- Carries the counterweight of a toy plane that circles on a balanced arm.
- Datum: the arm's end face, at the height of its top; x runs into the arm.
- The arm's end is a channel 12.2 mm wide. Its roof is 1.2 mm down, and lips 2.14 mm below that give slightly; they run from x = 2.4 to 7.8. The channel is free to x = 12.
- The pivot is at x = 48.5. Holder and coin together must give about 750 g mm about it.
- Coin: 24.25 mm across, 2.4 mm thick, 7.8 g, put in and taken out by a child. It must not fall out as the arm turns at about 30 rpm.
- Pushed into the arm by hand, 40 N at most.
- 200,000 a year.

The coin gives most of the moment, so its position must repeat. I stand it on edge in a half-round pocket of 19.9 mm radius. A round coin rolls to the lowest point and settles at x = -24, which is 72.5 mm from the pivot: 7.8 x 72.5 = 566 g mm. The holder itself, at about 2.7 g and 70 mm, adds 190.

The slot is 3.1 mm wide at the top and about 2.6 mm where the coin rests, so it drops in freely and stands fairly straight. Nearly 7 mm of coin stays above the top, for fingers.

The tongue is 12.2 mm wide, 2.2 mm thick and 9.6 mm long. It spreads the arm's lips by 0.06 mm, and that is the grip. Its front corners are rounded to find the channel.

ABS, injection moulded; the slot's taper is also its draft. The 48 x 14 mm plate is cored from below beside the pocket.

The part in build123d (millimetres):

```python
"""Coin holder."""

from math import radians, tan
from build123d import *

WALL = 1.1
DRAFT = 1
SIDES = (1, -1)
WING_W = 12.2
WING_T = 2.2
ARM_T = 1.2
HOLDER_L, HOLDER_W, HOLDER_T, TONGUE_L, HOLDER_RECESS = 48.0, 14.0, 3.4, 9.6, (43.0, 7.0, 2.2)
POCKET_X, POCKET_Z, POCKET_R, POCKET_W = -HOLDER_L / 2, 2.5, 21.0, 3.1


def block(x0, x1, y0, y1, z0, z1, r=0, draft=DRAFT):
    """A pad or pocket with these sizes at z0, narrowing toward z1 by the draft."""
    with BuildPart() as pad:
        for z, less in ((z0, 0), (z1, abs(z1 - z0) * tan(radians(draft)))):
            with BuildSketch(Plane.XY.offset(z)), Locations(((x0 + x1) / 2, (y0 + y1) / 2)):
                size = abs(x1 - x0) - 2 * less, abs(y1 - y0) - 2 * less
                RectangleRounded(*size, r - less) if r else Rectangle(*size)
        loft(ruled=True)
    return pad.part


def turned(profile, start, way):
    """A round feature: (radius, distance) points, revolved about a line."""
    with BuildPart() as part:
        with BuildSketch(Plane.XZ):
            Polygon((0, profile[0][1]), *profile, (0, profile[-1][1]), align=None)
        revolve(axis=Axis.Z)
    return Plane(start, z_dir=way).location * part.part


def rod(start, end, d, draft=0):
    way = Vector(end) - Vector(start)
    return turned([(d / 2, 0), (d / 2 - way.length * tan(radians(draft)), way.length)], start, way)


def coin_pocket(inset):
    """The half-round pocket; inset gives the slot inside it."""
    with BuildPart() as pocket:
        add(rod((POCKET_X, -5, POCKET_Z), (POCKET_X, 5, POCKET_Z), 2 * (POCKET_R - inset)))
        half = POCKET_W / 2 + WALL - inset
        add(block(-HOLDER_L - 2, 2, -half, half, -1, -POCKET_R, 0, 0.8), mode=Mode.INTERSECT)
    return pocket.part


length, width, depth = HOLDER_RECESS
with BuildPart() as holder:
    add(block(-HOLDER_L, 0, -HOLDER_W / 2, HOLDER_W / 2, -HOLDER_T, 0, 2))
    fillet(holder.edges().group_by(Axis.Z)[-1], 0.8)
    for s in SIDES:  # cored from below, on both sides of the pocket
        add(block(-HOLDER_L + 1.3, -1.3, s * (width / 2 + WALL), s * (HOLDER_W / 2 - WALL), -HOLDER_T, -ARM_T), mode=Mode.SUBTRACT)
    add(coin_pocket(0))
    add(block(POCKET_X - length / 2, POCKET_X + length / 2, -width / 2, width / 2, 0, -depth, 0.6, 5), mode=Mode.SUBTRACT)
    add(coin_pocket(WALL), mode=Mode.SUBTRACT)
    with BuildSketch(Plane.XY.offset(-ARM_T)) as tongue:
        with Locations((-0.5, 0)):
            Rectangle(TONGUE_L + 0.5, WING_W, align=(Align.MIN, Align.CENTER))
        fillet(tongue.vertices().group_by(Axis.X)[-1], 2)
    extrude(amount=-WING_T)

result = holder.part
```
